This is the forward service door in the right flank of a driverless tractor's hood. It comes off for inspection and must not open without a tool.

Take x from midway between the axles (front negative) and z from the ground. The hood's edge passes x/z -930/900, -905/1200, -826/1493 and -400/1470; the corner at -826/1493 is rounded by 70 mm. Behind the door a fixed panel begins at x -358 at z 1,200, leaning rearward 4%; below, a sill ends at z 1,023 under the door's middle, rising 4% toward the nose. The surrounding flank is gently crowned, with radii of 10.5 m lengthwise and 2.8 m upright, and the door must continue it. The flank's inside is widest at x -350 and z 1,074, 384 mm from the tractor's middle plane, and its crest rises 4% toward the nose.

A steel frame 45 to 80 mm inboard has four ball studs near the door's corners and two M6 threads at x/z -657/1459 and -547/1455. Sockets for the studs, two tongues that hook behind the sill and a grip cup are pieces of their own, bonded to the door's inside. The cup's floor lies on the frame, and two M6 screws clamp it there through 7 mm holes.

The door sees sun, frost and rain, and surfaces up to 40 K warmer than at fitting. Thirty a year.

The door has to match its neighbours' curve and colour, at a volume that won't pay for an injection mould. So it is vacuum-formed from 4 mm ASA and routed to its outline. The double crown stiffens the sheet, and it needs no ribs.

It is about 550 mm long. ASA grows some 90 × 10⁻⁶ per kelvin, so 40 K adds 2 mm, or 1 mm at each end. I leave 4 mm seams, which also hide small errors of fit.

One opening serves as both handle and lock. A slot 160 × 16 mm lies near the top edge over the two M6 threads. Fingers go in to pull the door, and the 10 mm screw heads and their key pass through it as well. The heads hold the floor of the cup behind the slot, and so the door. The slot tilts 2.5° to follow the line of the threads and the hood's edge. The rest of the face stays unbroken.

CAD program (build123d, mm):

```python
"""Right front door."""

import functools
import math
from build123d import *

NEAR = (0, -1, 0)
SKIN = 4
SEAM = 4
RAKE = 0.04
HOOD_HALF = 384
HOOD_WIDEST = (-350, 1060)
PLAN_R = 10500
FLANK_R = 2800
DOOR_Z = 1000
CREASE_Z = 952
SKIRT_Z = 880
TUCK = 0.36
PILLAR_X, PILLAR_Z = (-360, -175), 1200
SEAM_ARCS = [[(-930, 900), (-905, 1200), (-826, 1493)], [(-826, 1493), (-400, 1470), (0, 1398)], [(0, 1398), (330, 1248), (590, 992)]]
PANEL_X = {"front door": (-980, -290), "pillar": (-420, -120), "louvre door": (-240, 660), "sill": (-1000, 720)}
PANEL_Z = {"front door": (960, 1550), "pillar": (955, 1520), "louvre door": (925, 1490)}
LOUVRE_X, LOUVRE_PITCH, LOUVRE_W, LOUVRE_FOOT = -122, 39, 10, 24
LOUVRE_TOPS = [1240, 1330, 1322, 1312, 1298, 1282, 1266, 1250, 1230, 1208, 1190, 1170, 1144, 1118, 1094]
LOUVRE_SHORT = 1105  # the first slot starts here
GRIP_SLOTS, GRIP_W = [((-602, 1457), 160, -2.5), ((146, 1316), 145, -19)], 16
FILLER_HOLE = ((-268, 1166), 86)


def flank(x, z):
    """Half the hood's inside width: gently crowned in plan and upright."""
    return HOOD_HALF - (x - HOOD_WIDEST[0]) ** 2 / (2 * PLAN_R) - (z + RAKE * x - HOOD_WIDEST[1]) ** 2 / (2 * FLANK_R)


def ease(x, start, end):
    t = min(max((x - start) / (end - start), 0), 1)
    return t * t * (3 - 2 * t)


def door_point(x, z):
    return Vector(x, -flank(x, z), z)


def sill_point(x, z):
    """The flank, tucked in below a crease that fades out toward nose and tail."""
    below = CREASE_Z - RAKE * x - z
    tuck = TUCK * (below + math.hypot(below, 9)) / 2 * ease(x, -900, -500) * ease(x, 700, 400)
    return Vector(x, 60 * math.tanh(tuck / 60) - flank(x, z), z)


def outward(surface, u, v):
    return (surface(u + 0.001, v) - surface(u - 0.001, v)).cross(surface(u, v + 0.001) - surface(u, v - 0.001)).normalized()


def layer(surface, u, stations, height):
    """A section of the surface, raised by height."""
    return [surface(u, v) + outward(surface, u, v) * height for v in stations]


def flattened(points, surface, u, stations):
    """The points, brought into the plane of their section."""
    a, b, c = (surface(u, stations[k]) for k in (0, len(stations) // 2, -1))
    normal = (b - a).cross(c - a).normalized()
    return [p - normal * normal.dot(p - a) for p in points]


def skin(surface, rows, stations, low=0, high=SKIN):
    """A wall of even thickness, lofted through sections of the surface."""
    wires = []
    for u in rows:
        inner, outer = (layer(surface, u, stations, h) for h in (low, high))
        if u in (rows[0], rows[-1]):
            inner, outer = (flattened(p, surface, u, stations) for p in (inner, outer))
        wires.append(Wire([Edge.make_spline(inner, parameters=stations), Edge.make_line(inner[-1], outer[-1]), Edge.make_spline(outer, parameters=stations), Edge.make_line(outer[0], inner[0])]))
    return Solid.make_loft(wires)


def steps(first, last, count):
    return [first + (last - first) * k / count for k in range(count + 1)]


SILL_STATIONS = [-380, -300, -220, -150, -100, -60, -35, -20, -10, 0, 10, 20, 35, 60, 90, 130]


def sill_surface(x, above):
    return sill_point(x, CREASE_Z - RAKE * x + above)


def panel_surface(name):
    """The surface of a side panel, with its rows and stations."""
    if name == "sill":
        return sill_surface, steps(*PANEL_X[name], 26), SILL_STATIONS
    return door_point, steps(*PANEL_X[name], 12), steps(*PANEL_Z[name], 14)


@functools.cache
def aperture():
    """The side opening of the hood, which doors, pillar and sill fill."""
    with BuildSketch() as sketch:
        with BuildLine():
            for arc in SEAM_ARCS:
                ThreePointArc(*arc)
            Polyline(SEAM_ARCS[-1][-1], (675, 865), (800, 865), (800, 500), (-938, 500), SEAM_ARCS[0][0])
        make_face()
        fillet(sketch.vertices().sort_by_distance(SEAM_ARCS[1][0])[0], 70)
        fillet(sketch.vertices().sort_by_distance((675, 865))[0], 20)
    return sketch.face()


def raked(x0, x1, z0, z1):
    """A window between upright seams x0, x1 and level seams z0, z1, all raked with the body."""
    points = [(x + RAKE * (z - RAKE * x - PILLAR_Z), z) for x, z in ((x0, z0), (x1, z0), (x1, z1), (x0, z1))]
    return Face(Wire.make_polygon([(x, z - RAKE * x) for x, z in points]))


@functools.cache
def panel_outline(name, inset=0):
    """A side panel as seen from the side, without its slots."""
    gap = SEAM / 2 + inset
    windows = {"front door": (-1100, PILLAR_X[0] - gap, DOOR_Z + gap, 1600), "pillar": (PILLAR_X[0] + gap, PILLAR_X[1] - gap, DOOR_Z + gap, 1600),
               "louvre door": (PILLAR_X[1] + gap, 900, DOOR_Z + gap, 1600), "sill": (-1100, 650, 680, DOOR_Z - gap)}
    with BuildSketch() as sketch:
        add(aperture())
        offset(amount=-SEAM - inset, kind=Kind.INTERSECTION)
        add(raked(*windows[name]), mode=Mode.INTERSECT)
        if name == "sill":
            with BuildLine():
                arch = RadiusArc((-890, 700), (-560, SKIRT_Z + RAKE * 560), 430)
                Polyline(arch @ 1, (900, SKIRT_Z - RAKE * 900), (900, 600), (-890, 600), arch @ 0)
            make_face(mode=Mode.SUBTRACT)
    return sketch.face()


def panel_slots(name):
    """The slots of a side panel: (middle, length, width, angle)."""
    if name == "front door":
        return [(*GRIP_SLOTS[0][:2], GRIP_W, GRIP_SLOTS[0][2])]
    if name != "louvre door":
        return []
    slots = [(*GRIP_SLOTS[1][:2], GRIP_W, GRIP_SLOTS[1][2])]
    for k, top in enumerate(LOUVRE_TOPS):
        x = LOUVRE_X + k * LOUVRE_PITCH
        foot = DOOR_Z - RAKE * x + LOUVRE_FOOT if k else LOUVRE_SHORT
        slots.append(((x + RAKE * ((top + foot) / 2 - 1100), (top + foot) / 2), top - foot, LOUVRE_W, 90 - math.degrees(RAKE)))
    return slots


@functools.cache
def panel_sketch(name, filler=False):
    with BuildSketch() as sketch:
        add(panel_outline(name))
        for middle, length, width, angle in panel_slots(name):
            with Locations(middle):
                SlotOverall(length, width, rotation=angle, mode=Mode.SUBTRACT)
        if filler:
            with Locations(FILLER_HOLE[0]):
                Circle(FILLER_HOLE[1] / 2, mode=Mode.SUBTRACT)
    return sketch.face()


@functools.cache
def side_panel(name, filler=False):
    with BuildPart() as part:
        add(skin(*panel_surface(name)))
        extrude(Plane.XZ * panel_sketch(name, filler), amount=500, dir=NEAR, mode=Mode.INTERSECT)
    return part.part


piece = side_panel("front door")

with BuildPart() as part:
    add(piece.mirror(Plane.XZ))

result = part.part
```
